The drive tower of a sheet stacker has a hand hole in its front plate, and this part closes it against scale dust and fingers. The opening is 220 mm wide and 130 mm high with corners of 15 mm radius; the plate around it is 6 mm thick and can take threads. Measured from the opening's centre, a motor shelf stands out of the plate 115 mm above, and the plate ends 110 mm below. The part carries no load beyond a knock or a lean, and fitters remove it now and then with a hexagon key. The yearly need is ten.

A flat lid is enough, because the plate around the hole is flat and nothing has to seal against pressure. It is laser-cut from 3 mm DC01 sheet and painted. That thickness stays flat over a 220 mm opening without a folded rim.

The lid measures 280 x 190, so it overlaps the opening by 30 mm all round. It stays 20 mm below the shelf and 15 mm above the plate's lower edge.

Four 6.6 mm holes for M6 screws stand 125 and 80 from the centre. That is the middle of the overlap, 15 mm from the lid's edge and 15 from the opening, so the threads have sound plate around them. The corners are rounded to 8 for the fitters' hands.

The part in CadQuery (millimetres):

```python
"""Tower cover."""

import cadquery as cq

CLEAR = {4: 4.5, 5: 5.5, 6: 6.6, 8: 9, 10: 11, 12: 13.5, 16: 17.5, 20: 22}
SHEET = 3
TOWER_COVER = (280, 190)
TOWER_COVER_SCREWS = [(g * 125, h * 80) for g in (-1, 1) for h in (-1, 1)]

result = (
    cq.Workplane("XY")
    .box(*TOWER_COVER, SHEET)
    .edges("|Z")
    .fillet(8)
    .faces(">Z")
    .workplane(origin=(0, 0, 0))
    .pushPoints(TOWER_COVER_SCREWS)
    .hole(CLEAR[6])
)
```
